In an antenna tuner, a capacitor's metal shaft carries up to 0.7 kV peak, and its knob is turned by bare fingers. This part joins the two. All distances run forward from the shaft's end face.

- Shaft: 6.3 mm in diameter, ending in a stub 8 mm long, knurled to 3.58 mm. The part must stay on it without a screw.
- Front panel: earthed steel, from 10.3 to 11.2 mm, with a 10.5 mm hole.
- Knob: a brass bore for a 1/4 inch shaft, starting at 15.7 mm and closed at 24.7 mm. An M3 set screw bears on the part at 20.7 mm.
- Torque 50 N mm; side push on the knob 10 N.
- Indoors, 0 to 40 °C; 6,000 a year.

It is a drive shaft that must not conduct. Acetal insulates, turns cleanly from rod and is tough enough to be pressed over a knurl, so I use that.

The outside is 6.35 mm, the knob's standard size, which leaves 2.1 mm of air all round in the panel hole. A blind bore of 3.5 mm takes the stub with 0.08 mm of interference on the knurl. It is 9 mm deep for a stub of 8, so the end faces meet before the stub bottoms. The wall round it is 1.4 mm.

From the bore's end onward the rod is solid. The knob's brass begins 7.7 mm past the stub's tip, and the set screw bites into solid plastic and not into a thin wall. The rod is 24.2 mm long, 0.5 mm short of the knob's closed end. A 0.4 mm chamfer at the front leads it through the panel and into the knob.

The part in CadQuery (millimetres):

```python
"""Shaft extension."""

import cadquery as cq

SHAFT_D = 6.35
CAP_X = -23.5
SHAFT_END = 88.5
STUB_D = 3.5
STUB_L = 8
KNOB_X = 79.2
KNOB_DEEP = 10.5
SHAFT_TIP = KNOB_X + KNOB_DEEP - 0.5
EXTENSION_L = SHAFT_TIP - CAP_X - SHAFT_END

rod = (
    cq.Workplane("XY")
    .circle(SHAFT_D / 2)
    .extrude(EXTENSION_L)
    .faces(">Z")
    .edges()
    .chamfer(0.4)
    .faces("<Z")
    .workplane()
    .hole(STUB_D, STUB_L + 1)
)

result = rod
```
